A sleeved bundle of loose wires, 18 mm thick, passes through a fixed steel tube in a robot's elbow. It twists and rubs there as the joint swings through 290 degrees. We need something to keep it off the steel, above all off the edges at both mouths.

The tube is 159 mm long with a 44 mm bore. Measured from each mouth, a groove 45 mm in diameter runs from 9.8 to 12.45 mm. One end of the tube is only 46.5 mm across outside, and a 50 mm shaft seal has to slide over that end with your part already fitted. Keep at least 38 mm open for feeding plugs through. The arm may be stored at -20 °C, and nothing may work loose. Each arm has one such tube, with a piece in each end: 1,600 pieces a year.

POM slides well against cable sleeves and turns cleanly from hollow bar, so no mould is needed. Each liner reaches 79 mm in, which covers half the tube and leaves a 1 mm gap between the two.

The bore is 40 mm. Outside, the head is 46.5 mm across, flush with the tube's narrow end, so the seal slides over both. The head stands 8 mm out and its mouth flares to 44.5 mm, so the bundle bends over plastic and never touches the steel edge.

The body is 0.1 mm oversize for a press fit. From 20 to -20 °C it shrinks about 0.17 mm more than the steel, and that grip is gone. A bead 0.4 mm high therefore snaps into the groove. Its inner side is a 1.5 mm ramp for pushing in. The side toward the mouth is square and catches the groove's wall after 0.2 mm. Ahead of the bead the neck is slightly undersize.

The part in CadQuery (millimetres):

```python
"""J3 tube liner."""

import cadquery as cq

J3_TUBE = dict(bore=44, liner=40, tip=46.5, collar=(76, 5), length=154)
LINER = dict(bell=8, tight=0.1)  # one is pressed into each bored end of a cable tube
BEAD = dict(at=10, high=0.4, land=0.5, ramp=1.5, relief=0.2)


def liner_profile(tube, edge=0.5):
    """It lines half the tube, and its bell mouth covers the steel's edge."""
    long, r, tip = (tube["length"] + tube["collar"][1] - 1) // 2, tube["liner"] / 2, tube["tip"] / 2
    flare, mouth = tip - r - 1, -LINER["bell"]
    seat, neck, crest = (tube["bore"] + LINER["tight"]) / 2, (tube["bore"] - BEAD["relief"]) / 2, tube["bore"] / 2 + BEAD["high"]
    at, land = BEAD["at"], BEAD["at"] + BEAD["land"]
    bell = [(tip - edge, mouth), (tip, mouth + edge), (tip, -edge), (tip - edge, 0)]
    bead = [(neck, 0), (neck, at), (crest, at), (crest, land), (seat, land + BEAD["ramp"])]
    return [*bell, *bead, (seat, long - edge), (seat - edge, long),
            (r + edge, long), (r, long - edge), (r, 0), (r + flare / 3, mouth + flare), (r + flare, mouth)]


profile = liner_profile(J3_TUBE)

result = cq.Workplane("XZ").polyline(profile).close().revolve(360, (0, 0), (0, 1))
```
